I need the sheet for a servo motor's rotor core. The core is two packs, each 25.5 mm long, on a 14.03 mm shaft with one keyway 3 mm wide and 1.3 mm deep. At 0.5 mm a sheet that makes 102 per motor, or 612,000 a year.

Each pack carries eight magnets with flat backs, 9.6 mm wide and 3 mm thick. Their backs lie 12.75 mm from the axis. The two rows must end up turned 7.5 degrees against each other, with both packs on the same keyway. I don't want to pay for two sets of tooling.

The rotor turns at 6000 rpm and passes 4.74 N m at peak. Each magnet pulls outwards with 26 N. Keep the inertia low. Packs should reach the bench whole, so that nobody handles loose sheets. Whatever stands proud of a pack's end must stay inside a 23 mm circle, 0.4 mm deep.

The row angle decides the layout. I put the key 3.75 degrees off a pole's centre. A pack that is turned over then has its poles 3.75 degrees off the other way, and the two rows differ by 7.5 degrees with a single die.

The sheet is 0.5 mm M400-50A, whose strip comes with an insulating coat. A progressive die half-shears four pips at 10 mm radius, between the poles, and each pip stakes into the next sheet. They stand 0.25 mm proud of their sheet. If every sheet had them, though, each pack would also be staked to the one before it, and none would part at 25.5 mm. So the die also has punches that pierce four 1.5 mm holes in place of the pips in one sheet out of 51, the one that would otherwise stake into the finished pack. The pips of its neighbour grip in these holes and end 0.25 mm below the outer face, so nothing stands proud of a pack's end. The model below builds both sheets: `first_sheet` is the pierced one, and `result` the one with pips.

The outside is 28 mm across, with eight flats 9.7 mm wide. Shoulders about 0.4 mm high remain beside each flat and locate the magnet while its glue sets. Eight 2.5 mm holes behind the magnets take out weight and leave 1.5 mm of steel under the flats. The bore is 14.08 mm, which leaves room for adhesive on the shaft.

The model, in CadQuery:

```python
"""Rotor lamination. Its key stands half the skew off a pole, so a pack that is turned over makes the second row."""

from math import cos, radians, sin
import cadquery as cq

EDGE_BREAK = 0.3
CORE_SEAT_D = 14
CORE_SEAT_OVER = 0.03
CORE_KEYWAY_W, CORE_KEYWAY_DEPTH = 3, 1.3
SHEET_T = 0.5
INTERLOCK_D = 1.5
INTERLOCK_H = 0.25
ROTOR_LOCK_R = 10
POLES, SKEW, ROTOR_CORE_D, MAGNET_SEAT = 8, 7.5, 28, 12.75
MAGNET_W = 9.6
MAGNET_T = 3
GLUE_GAP = 0.05
LIGHTENING_D, LIGHTENING_R = 2.5, 10


def polar(r, angle):
    return r * cos(radians(angle)), r * sin(radians(angle))


ROTOR_LOCKS = [polar(ROTOR_LOCK_R, (SKEW + 360 / POLES) / 2 + 90 * k) for k in range(4)]


def interlocked_sheet(sheet, locks):
    """A lamination whose pegs sit in the pits of the next."""
    return (
        sheet
        .pushPoints(locks).circle(INTERLOCK_D / 2).extrude(SHEET_T + INTERLOCK_H)
        .pushPoints(locks).circle(INTERLOCK_D / 2).cutBlind(INTERLOCK_H)
    )


key = (
    cq.Workplane("XY")
    .moveTo(-CORE_SEAT_D / 2, 0)
    .rect(2 * (CORE_KEYWAY_DEPTH - 0.2), CORE_KEYWAY_W - GLUE_GAP)
    .extrude(SHEET_T)
    .edges("|Z").fillet(EDGE_BREAK)
)

sheet = (
    cq.Workplane("XY")
    .circle(ROTOR_CORE_D / 2)
    .circle((CORE_SEAT_D + CORE_SEAT_OVER + GLUE_GAP) / 2)
    .extrude(SHEET_T)
    .union(key)
    .polarArray(MAGNET_SEAT + MAGNET_T / 2, SKEW / 2, 360, POLES)
    .rect(MAGNET_T, MAGNET_W + 2 * GLUE_GAP)
    .cutBlind(SHEET_T)
    .polarArray(LIGHTENING_R, SKEW / 2, 360, POLES)
    .circle(LIGHTENING_D / 2)
    .cutBlind(SHEET_T)
)

result = interlocked_sheet(sheet, ROTOR_LOCKS)
```
